- Output side of a slipping clutch in a tape drive. For fast winding a pinion locks it to the input pulley.
- Datum: its lower face, against which a felt ring of 23 mm outside and 12 mm inside diameter lies.
- It must turn with a 4 mm steel shaft, knurled from 0.2 to 3.0 mm above the datum.
- A fixed bush, 6 mm across, surrounds the shaft from 3.4 mm up. Its end limits how far the disc can rise.
- The pinion has 18 teeth, module 1, 20°, and engages 22 mm from the shaft's axis. Its teeth reach 2.0 mm above the datum. It also meshes with 26 teeth on the pulley.
- Torque up to 16 mN m when locked. A spring that stands on the shaft's lower head pushes the disc up along the shaft with 1.6 N.
- 100,000 machines a year, one in each.

The disc must have 26 teeth, like the pulley, or the pinion would drive the two at different speeds instead of locking them. That also gives the 22 mm centre distance: (26 + 18) / 2.

It is moulded in nylon, which is tough enough to be pressed onto a knurled shaft. The bore is 3.94 mm, 0.06 mm under the shaft's size.

The toothed plate is 2 mm thick, as far as the pinion reaches. At 16 mN m the tooth force is 16 / 13 = 1.2 N, which is light for that width. The root circle is 23.5 mm, so the whole felt has a flat face behind it.

An 8 mm boss lengthens the bore to 3.3 mm, and its grip on the shaft holds the spring's push. The boss ends 0.1 mm below the bush, which limits how far the disc can rise. The felt side is left plain, without ribs or recesses.

The model, in CadQuery:

```python
"""Clutch disc."""

from math import acos, cos, degrees, pi, radians, sin, tan
import cadquery as cq

clutch_teeth = 26


def polar(r, angle):
    return r * cos(radians(angle)), r * sin(radians(angle))


def teeth(module, count):
    """A spur gear of 20 degrees, with a tooth on +x."""
    pitch = module * count / 2

    def involute(r):
        angle = acos(min(pitch * cos(radians(20)) / r, 1))
        return tan(angle) - angle

    radii = (pitch - 1.25 * module, pitch, pitch + module)
    flank = [(r, degrees((pi / 4 - 0.08) * module / pitch + involute(pitch) - involute(r))) for r in radii]
    outline = cq.Workplane("XY").moveTo(*polar(flank[0][0], -flank[0][1]))
    for k in range(count):
        rising, falling, following = [[polar(r, 360 / count * n + s * a) for r, a in flank] for n, s in ((k, -1), (k, 1), (k + 1, -1))]
        outline = (
            outline.threePointArc(rising[1], rising[2])
            .lineTo(*falling[2])
            .threePointArc(falling[1], falling[0])
            .lineTo(*following[0])
        )
    return outline.close()


disc = (
    teeth(1, clutch_teeth)
    .extrude(2)
    .faces(">Z")
    .workplane(origin=(0, 0, 0))
    .circle(8 / 2)
    .extrude(3.3 - 2)
    .faces(">Z")
    .workplane(origin=(0, 0, 0))
    .hole(3.94)
)

result = disc
```
